Between a robot's elbow and its wrist runs a straight link, 300 a year. It fits two coaxial sockets that face each other, their floors 217 mm apart. Both are 80 mm H7, 9.5 mm deep and 91 mm outside, with a 0.8 mm cover band round them. The elbow's socket has sixteen countersunk radial holes for M3 × 12 screws and the wrist's has eight, evenly spaced from half a step, 4.3 mm from each floor. Each floor also has a 3.1 mm hole, 3.5 mm deep, at 36.8 mm radius and 0°, to set the angle. The link bends with 44 N m at the elbow end at rest and 66 N m in motion. Two leads, 4 and 3 mm thick, run inside it, and every gram counts against the shoulder motor.

Low mass and a clear passage point to a thin tube, and the joints need thick ends. I sand-cast it in A356 over a core, because the hollow widens to almost 80 mm behind each 66 mm end bore, then turn both spigots.

The spigots are 79.99 mm, held to +0.01/−0.012 mm, since the radial screws must pull the socket's lip onto them before they grip. Each is 10 mm long, so the end face seats on the floor and the shoulder stays 0.5 mm off the lip. The shoulder is 92.6 mm across, flush with the cover band. The 7 mm end wall takes the M3 threads and a 3 mm dowel.

The middle narrows to 68 mm outside and 58.8 mm inside. Even with the root's 66 N m there, the stress is 66,000 / 13,600 = 5 MPa, so the waist saves mass at little risk.

CAD program (FreeCAD, mm):

```python
"""Forearm."""

import math
import FreeCAD as App
import Part
from FreeCAD import Vector

FOREARM = 345  # from axis to axis
FOREARM_WAIST = [(68, 0), (76, 35), (87, 70)]  # diameter, distance from the middle
LINK_WALL, SPIGOT_ROOT = 4, 6
FOREARM_ROOT_SCREWS = 16  # this ring carries the whole wrist at the forearm's length
ELBOW_RISE = 65
port = 63
band, dust, lip_d = 8, 3, 91
socket = 80
radial_d, radials, pin_r = 3, 8, 36.8
link_bore = 66
BAND_T = 0.8
LEAD_IN = 0.5
CLOSE = 0.01
PIN = 3
PIN_L = 8
# sizes that follow from the others
gap = band + dust - 1  # from a socket's floor to the shoulder of the link in it
spigot = socket - CLOSE
radial_z = band / 2 + 0.3
length = FOREARM - ELBOW_RISE - port


def blind_hole(d, depth, place, direction):
    """A drilled hole from place along direction, with its point."""
    hole = Part.makeCylinder(d / 2, depth, place, direction)
    point = Part.makeCone(d / 2, 0, d / 2 * math.tan(math.radians(20)), place + direction * depth, direction)
    return hole.fuse(point)


def radial_holes(count, z):
    """The ring of radial screw holes at height z, each drilled inward."""
    holes = []
    for k in range(count):
        angle = math.radians((k + 0.5) * 360 / count)
        out = Vector(math.cos(angle), math.sin(angle), 0)
        holes.append(Part.makeCylinder(radial_d / 2, (socket - link_bore) / 2 + 1, out * (socket / 2) + Vector(0, 0, z), out * -1))
    return holes


def waist_points(inset=0, short=0):
    """Radius and z along a link's waisted part, from shoulder to shoulder."""
    half = [*FOREARM_WAIST, (lip_d + 2 * BAND_T, length / 2 - gap - short)]
    return [(d / 2 - inset, length / 2 + side * z) for side, rows in ((-1, half[:0:-1]), (1, half)) for d, z in rows]


def spline(points):
    curve = Part.BSplineCurve()
    curve.interpolate([Vector(x, 0, z) for x, z in points])
    return curve.toShape()


def polyline(*points):
    return Part.makePolygon([Vector(x, 0, z) for x, z in points]).Edges


def link():
    outside, r = waist_points(), spigot / 2
    inside = waist_points(LINK_WALL + 0.6, SPIGOT_ROOT + 4)
    inside[0], inside[-1] = (inside[1][0] + 1, inside[0][1]), (inside[-2][0] + 1, inside[-1][1])
    root, bore = gap + SPIGOT_ROOT - 2, link_bore / 2
    profile = Part.Wire([
        spline(outside),
        *polyline(outside[-1], (r, length - gap), (r, length - LEAD_IN), (r - LEAD_IN, length),
                  (bore, length), (bore, length - root), inside[-1]),
        spline(inside),
        *polyline(inside[0], (bore, root), (bore, 0), (r - LEAD_IN, 0), (r, LEAD_IN), (r, gap), outside[0]),
    ])
    part = Part.Face(profile).revolve(Vector(0, 0, 0), Vector(0, 0, 1), 360)
    holes = radial_holes(FOREARM_ROOT_SCREWS, radial_z) + radial_holes(radials, length - radial_z)
    holes.append(blind_hole(PIN, PIN_L - 2, Vector(pin_r, 0, 0), Vector(0, 0, 1)))
    holes.append(blind_hole(PIN, PIN_L - 2, Vector(pin_r, 0, length), Vector(0, 0, -1)))
    return part.cut(holes)


result = link()
Part.show(result)
```
